Outer half of a robot's right upper arm, a sleeve round a servo.

Datum: shoulder ball's centre, x outward, y forward, z up; mm.

- Inner half: meets it at x=0. Its pins Ø2, 2.8 long, stand at (y,z) (9,−35.5), (−19.5,−47.5); its hooks, 6 wide, at (18,−28.5), (−18,−38.5).
- Shoulder servo: y ±12, radius 11 round the y axis, tail 30 down. An ear on each flank stands out to x ±12.5, at z −20.5 to −26, y −7.7 to 1.
- Ball: Ø50, capped beyond y ±14.6. A stem enters from the body side, and the arm rolls outward to 100°.
- Hand: hinged on x at z −61; barrel Ø36.4, 33 wide, bends forward 85°. Its front slopes down at 40°; its rear is level, 4.2 above the hinge.
- Hand's servo shaft: Ø8, x 12.2–17.5; flutes Ø2.2 to Ø6.5 at 0°, ±45°, 180°, ±135° from y.
- Load: 0.7 N m at the elbow; a 60 N pull, shared with the inner half.
- No visible screws. 10,000 a year.

A visible cover that also carries a hinge suits PC-ABS, moulded with walls of 1.6 mm, and 1.4 mm in the ball.

The elbow's ear has a radius of 18.5 mm and hides the end of the hand's barrel. A hub inside it, 11.6 mm across, holds the splined socket, which takes the 0.7 N m.

In front, the sleeve's lower edge rises at 45°. With the hand's 40° that gives the 85° of bend. Behind, it ends level, 4.7 mm above the elbow's axis. Ribs grip the shoulder servo's flank.

A band of the ball, 28.4 mm wide, belongs to the sleeve. It is open from 55° above the outward direction, so that the stem can come round as the arm rolls.

With no screws allowed, two holes take the inner half's pins, and pairs of ribs, each 1.2 mm thick, catch its hooks on square ledges. A short dash marks the outside.

CAD program (build123d, mm):

```python
"""Upper arm outer right."""

from functools import cache
from itertools import accumulate
from math import atan2, copysign, cos, degrees, dist, hypot, radians, sin, tan
from build123d import *

DRAFT = 0.6  # ribs, pockets and bosses
ARM_WALL = 1.6
MARK_DEPTH = 0.3
ELBOW_DROP = 61
SLEEVE_ROWS = (  # upper arm, from the ball's centre; +x is its outer side
    (-84, -22, 22.5, -25.5, 25.5, 0, 2.6, 2.6),
    (-62, -23, 24.5, -26, 26, 0, 2.6, 2.6),
    (-42, -21, 26, -25, 25, 0, 2.5, 2.5),
    (-22, -17.5, 26.5, -22.5, 22.5, 0, 2.5, 2.5),
    (-4, -13, 25.5, -18.5, 18.5, 0, 2.5, 2.5))
BALL_R, BAND, BAND_WALL, BAND_SLOT = 25, 14.2, 1.4, (55, 208)
EAR_R, BARREL_R, BARREL_HALF, ELBOW_HUB_D = 18.5, 18.2, 16.5, 11.6
SLEEVE_BLEND = 1
CUFF = 4.7
ARM_PINS, ARM_HOOKS = [(9, -35.5), (-19.5, -47.5)], [(18, -28.5), (-18, -38.5)]
ARM_HOOK, ARM_BARB, ARM_CATCH, CATCH_RIB = (6, 1.1, 6), 0.8, 3, 1.2  # hook: width, thickness at its neck, reach
ARM_CATCH_NOTCH = [(ARM_CATCH, -1.5), (ARM_CATCH, ARM_BARB + 0.1), (ARM_HOOK[2] + 0.5, ARM_BARB + 0.1), (ARM_HOOK[2] + 0.5, -1.5)]
POST_D, PIN_D, PIN_H = 4.2, 2, 2.8  # posts of this half, and the inner half's pins that they take
ARM_MARK = (-14.5, -17.5)  # dash on the outer side, from and to
SERVO_R = 11
SERVO_TAIL = 30
SERVO_H = 24
EAR_X = (20.5, 26)
SHAFT_D = 8
SPLINE_ROOT, FLUTE_D, FLUTES = 6.5, 2.2, (-45, 0, 45, 135, 180, 225)  # six round flutes; the two wide lands clock the shaft
ACROSS = Plane.YZ  # sketch in y and z, drawn along x
AHEAD = Plane(origin=(0, 0, 0), x_dir=(0, 0, 1), z_dir=(0, 1, 0))  # sketch in z and x, drawn along y


def polar(radius, angle, centre=(0, 0)):
    return centre[0] + radius * cos(radians(angle)), centre[1] + radius * sin(radians(angle))


def rect(x0, x1, y0, y1, radius=0):
    with BuildSketch() as sketch:
        with Locations(((x0 + x1) / 2, (y0 + y1) / 2)):
            RectangleRounded(abs(x1 - x0), abs(y1 - y0), radius) if radius else Rectangle(abs(x1 - x0), abs(y1 - y0))
    return sketch.sketch


def disc(d, at=(0, 0)):
    with BuildSketch() as sketch:
        with Locations(at):
            Circle(d / 2)
    return sketch.sketch


def slot(a, b, width):
    with BuildSketch() as sketch:
        with Locations(((a[0] + b[0]) / 2, (a[1] + b[1]) / 2)):
            SlotCenterToCenter(hypot(b[0] - a[0], b[1] - a[1]), width, rotation=degrees(atan2(b[1] - a[1], b[0] - a[0])))
    return sketch.sketch


def outline(*corners, radius=0):
    turning = sum(a[0] * b[1] - a[1] * b[0] for a, b in zip(corners, corners[1:] + corners[:1]))
    with BuildSketch() as sketch:
        Polygon(*(corners if turning > 0 else corners[::-1]), align=None)
        if radius:
            fillet(sketch.vertices(), radius)
    return sketch.sketch


def wedge(start, end, radius=90):
    """The sector between two angles."""
    return outline((0, 0), *(polar(radius, start + (end - start) * k / 3) for k in range(4)))


def spline(play=0.0):
    """Section of the servo shaft's end."""
    with BuildSketch() as sketch:
        Circle((SHAFT_D + play) / 2)
        with Locations(*(polar((SPLINE_ROOT + FLUTE_D) / 2, angle) for angle in FLUTES)):
            Circle((FLUTE_D - play) / 2, mode=Mode.SUBTRACT)
    return sketch.sketch


def pad(sketch, start, end, draft=DRAFT, on=Plane.XY, mode=Mode.ADD):
    """Extrudes a sketch, or a pattern of them, from one level of a plane to another; it narrows by the draft on the way."""
    if isinstance(sketch, list):
        return add([block(one, start, end, draft, on) for one in sketch], mode=mode)
    return extrude(on.offset(start) * sketch, amount=end - start, taper=draft, mode=mode)


def pocket(sketch, start, end, draft=DRAFT, on=Plane.XY):
    return pad(sketch, start, end, draft, on, Mode.SUBTRACT)


def block(sketch, start, end, draft=DRAFT, on=Plane.XY):
    """A pad that is trimmed before it joins the piece."""
    return pad(sketch, start, end, draft, on, Mode.PRIVATE)


def turned(profile, at=(0, 0), on=Plane.XY, mode=Mode.ADD):
    """Revolves corners (radius, level) about the plane's normal through a point, or through each point of a pattern."""
    if isinstance(at, list):
        return add([turned(profile, one, on, Mode.PRIVATE) for one in at], mode=mode)
    place = on.location * Pos(*at) * Rot(0, 0, 37)  # keeps the seam off the parting planes
    return revolve(place * (Plane.XZ * outline(*profile)), Axis(place.position, on.z_dir), mode=mode)


def boss(at, d, tip, root, on=Plane.XY, mode=Mode.ADD, draft=DRAFT):
    """A round post of diameter d at its tip, which thickens toward its root."""
    return turned([(0, tip), (d / 2, tip), (d / 2 + abs(root - tip) * tan(radians(draft)), root), (0, root)], at, on, mode)


def bore(at, d, mouth, floor, on=Plane.XY, lead=0.0, mode=Mode.SUBTRACT, draft=0):
    """A round hole, with a lead-in chamfer at its mouth."""
    rim = [(d / 2 + lead, mouth), (d / 2, mouth + copysign(lead, floor - mouth))] if lead else [(d / 2, mouth)]
    return turned([(0, mouth), *rim, (d / 2 - abs(floor - mouth) * tan(radians(draft)), floor), (0, floor)], at, on, mode)


def ball(radius, centre=(0, 0, 0), on=Plane.XY):
    return Solid.make_sphere(radius, Plane(centre, on.x_dir, on.z_dir))


def shaft_socket(mouth, floor, on=Plane.XY, at=(0, 0), mode=Mode.SUBTRACT):
    """Takes the spline of a servo shaft; its ribs bear 11 MPa at 0.7 N m."""
    return pad(Pos(*at) * spline(0.12), mouth, floor, DRAFT, on, mode), bore(at, SPLINE_ROOT + 0.3, mouth, mouth + copysign(0.6, floor - mouth), on, 0.5, mode)


def pin_hole(at, way, on):
    return bore(at, PIN_D + 0.1, 0, way * (PIN_H + 0.7), on, 0.2)


def slab(x=(-300, 300), y=(-300, 300), z=(-300, 300)):
    return Solid.make_box(*(abs(b - a) for a, b in (x, y, z)), Plane((min(x), min(y), min(z))))


def smooth(rows, steps=60):
    """Many rows on the natural cubic spline through the given ones."""
    h = [stride(a, b) for a, b in zip(rows, rows[1:])]
    columns = []
    for v in zip(*rows):
        bend = [0.0] * len(v)
        for _ in range(40):
            for k in range(1, len(h)):
                kink = (v[k + 1] - v[k]) / h[k] - (v[k] - v[k - 1]) / h[k - 1]
                bend[k] = (6 * kink - h[k - 1] * bend[k - 1] - h[k] * bend[k + 1]) / (2 * (h[k - 1] + h[k]))
        columns.append([v[k] * (1 - t) + v[k + 1] * t - h[k] ** 2 / 6 * t * (1 - t) * (bend[k] * (2 - t) + bend[k + 1] * (1 + t))
                        for k in range(len(h)) for t in (j / steps for j in range(steps))] + [v[-1]])
    return list(zip(*columns))


def stride(a, b):
    return hypot(b[0] - a[0], sum(abs(v - u) for u, v in zip(a[1:5], b[1:5])) / 4)


def row_at(rows, value, scale=None):
    scale = scale or [row[0] for row in rows]
    k = min(max(sum(s <= value for s in scale) - 1, 0), len(rows) - 2)
    t = (value - scale[k]) / (scale[k + 1] - scale[k])
    return tuple(a + (b - a) * t for a, b in zip(rows[k], rows[k + 1]))


def inset(rows, wall):
    """The rows of the surface that lies one wall further in."""
    result = []
    for k, row in enumerate(rows):
        a, b = rows[max(k - 1, 0)], rows[min(k + 1, len(rows) - 1)]
        flares = [atan2(out * (b[i] - a[i]), b[0] - a[0]) for i, out in zip((1, 2, 3, 4), (-1, 1, -1, 1))]
        rise = wall * sum(map(sin, flares)) / 4
        result.append((row[0] + rise, *(row[i] - out * (wall - rise * sin(f)) / cos(f) for i, out, f in zip((1, 2, 3, 4), (-1, 1, -1, 1), flares)), *row[5:]))
    return result


def section(row, count=32):
    """The rounded outline of one row, at its level."""
    level, x0, x1, y0, y1, middle, below, above = row
    ring = []
    for k in range(721):
        c, s = cos(radians(k / 2 - 90)), sin(radians(k / 2 - 90))
        full = 2 * (2 ** (0.5 - 1 / (above if s > 0 else below)) - 1)
        ring.append(((x1 if c > 0 else -x0) * c * (1 + full * s * s), middle + (y1 - middle if s > 0 else middle - y0) * s * (1 + full * c * c), level))
    run = [0, *accumulate(dist(a, b) for a, b in zip(ring, ring[1:]))]
    points = [row_at(ring, run[-1] * ((k + 2.5) % count) / count, run) for k in range(count)]
    return Face(Wire([Edge.make_spline(points, periodic=True, parameters=list(range(count + 1)))]))


def lofted(rows, count):
    run = [0, *accumulate(stride(a, b) for a, b in zip(rows, rows[1:]))]
    with BuildPart() as body:
        loft([section(row_at(rows, run[-1] * k / (count - 1), run)) for k in range(count)])
    return body.part


@cache
def skin(rows, wall=0.0):
    """The solid through the rows, or the room inside its wall."""
    return lofted(inset(smooth(rows), wall), 3 * len(rows))


def seat(origin, output, tail):
    """Where a servo lies: the middle of its back on the output axis, and the ways of its shaft and long side."""
    return Plane(origin, x_dir=tail, z_dir=output)


def cradle(servo, toward, root, ribs=(0, 1, 2), span=(-2.2, SERVO_H + 2.2)):
    """Ribs that grow from a wall, so far from the servo's middle, to grip one flank and trap its ear."""
    side = copysign(1, servo.y_dir.dot(Vector(toward)))
    with BuildPart() as grip:
        for k in ribs:
            x = (0, EAR_X[0] - 0.7, EAR_X[1] + 0.7)[k]
            half = 0.55 + (root - SERVO_R) * tan(radians(DRAFT))
            pad(rect(span[0] - half + 0.55, span[1] + half - 0.55, x - half, x + half), side * root, side * (SERVO_R - 2.6), on=AHEAD)
        mouth = [(0, -0.7), (SERVO_R - 2.7, -0.7), (SERVO_R - 2.1, -0.08), (SERVO_R + 0.02, -0.08)]
        pocket(outline(*((side * y, z) for y, z in mouth + [(y, SERVO_H - z) for y, z in mouth[::-1]])), -SERVO_R, SERVO_TAIL, 0, ACROSS)
    return servo.location * grip.part


ROLL_SEAT = seat((0, -SERVO_H / 2, 0), (0, 1, 0), (0, 0, -1))
HUB_FACE = SERVO_H / 2 + 0.3


def sleeve_top(wall=0.0):
    """All that lies below the slanted ledge round the ball."""
    return block(outline((-40, -26.5 - wall), (19 - 2.5 * wall, -9 - 1.75 * wall), (40, -9.6 - 1.75 * wall), (40, -100), (-40, -100)), -40, 40, 0, Plane.XZ)


@cache
def arm_body(side, wall=0.0):
    """Sleeve with its ears and the notch for the hand, and the ball."""
    cuff = wall - ELBOW_DROP + CUFF
    with BuildPart() as body:
        pad(outline((-40, 5), (-40, cuff), (0.2 - 0.41 * wall, cuff), (45, cuff + 44.8 + 0.41 * wall), (45, 5)), -side, side * 32, on=ACROSS)
        pad(disc(2 * (EAR_R - wall), (0, -ELBOW_DROP)), -side, side * 32, on=ACROSS)
        add(sleeve_top(wall), mode=Mode.INTERSECT)
        add(skin(SLEEVE_ROWS, wall), mode=Mode.INTERSECT)
        if not wall:
            cuts = body.faces().filter_by(lambda face: abs(face.normal_at().Z) > 0.6 and face.center().Z > cuff + 5)
            sleeve = body.faces().filter_by(GeomType.BSPLINE).filter_by(lambda face: abs(face.normal_at().Z) < 0.6)
            fillet([edge for edge in cuts.edges() if edge in sleeve.edges()], SLEEVE_BLEND)
        add(ball(BALL_R - wall * BAND_WALL / ARM_WALL, on=AHEAD.rotated((0, -side * 30, 0))) & slab(x=(-side, side * 50), y=(-BAND - wall, BAND + wall)))
    return body.part


def cap_rooms(side):
    """Either side of the band, whose edges have draft toward the parting."""
    band = pad(rect(-BAND, BAND, -30, 30), side * (BALL_R + 1), -side * (BALL_R + 1), on=ACROSS, mode=Mode.PRIVATE)
    return ball(BALL_R + 0.55, on=AHEAD.rotated((0, -side * 30, 0))) - band


def band_slot():
    return block(wedge(*BAND_SLOT, 32), -BAND - 3, BAND + 3, 0, Plane.XZ)


def roll_servo_room(side):
    return block(rect(-HUB_FACE - 0.2, HUB_FACE + 0.2, -SERVO_TAIL, 0), 0, side * (SERVO_R + 0.15), on=ACROSS)


def barrel_room(side):
    return boss((0, -ELBOW_DROP), 2 * BARREL_R + 0.9, side * (BARREL_HALF + 0.4), -2 * side, ACROSS, Mode.PRIVATE)


def upper_arm_half(side):
    with BuildPart() as half:
        add(arm_body(side) - arm_body(side, ARM_WALL))
        add(roll_servo_room(side), mode=Mode.SUBTRACT)
        filled = arm_body(side, ARM_WALL / 2)
        add(cradle(ROLL_SEAT, (side, 0, 0), 28, ribs=(1, 2), span=(-2, SERVO_H + 2)) & filled)
        for room in (cap_rooms(side), band_slot(), barrel_room(side), slab(x=(0, -side * 50))):
            add(room, mode=Mode.SUBTRACT)
        add(boss((0, -ELBOW_DROP), ELBOW_HUB_D, side * HUB_FACE, side * 30, ACROSS, Mode.PRIVATE) & filled)
        add([boss(at, POST_D, 0, side * 30, ACROSS, Mode.PRIVATE) & filled for at in ARM_PINS])
    return half.part


def at_hook(profile, y, z, top=None):
    """A prism across a hook of the sleeve, a little wider than the hook."""
    half = ARM_HOOK[0] / 2 + 0.5
    return block(outline(*((x, y + copysign(1, y) * out) for x, out in profile)), z - half, top or z + half, 0)


@cache
def make_upper_arm_outer():
    with BuildPart() as cover:
        add(upper_arm_half(1))
        shaft_socket(HUB_FACE, 20.5, ACROSS, (0, -ELBOW_DROP))
        pin_hole(ARM_PINS, 1, ACROSS)
        half = ARM_HOOK[0] / 2 - 0.3
        for y, z in ARM_HOOKS:
            for low in (z - half, z + half - CATCH_RIB):
                catch = block(rect(y, copysign(30, y), low, low + CATCH_RIB), 0.3, 30, -DRAFT, ACROSS)
                add((catch - at_hook(ARM_CATCH_NOTCH, y, z)) & skin(SLEEVE_ROWS, ARM_WALL / 2))
        add(block(slot(*((0, z) for z in ARM_MARK), 1), 20, 40, 0, ACROSS) - skin(SLEEVE_ROWS, MARK_DEPTH), mode=Mode.SUBTRACT)
    return cover.part


result = make_upper_arm_outer()
```
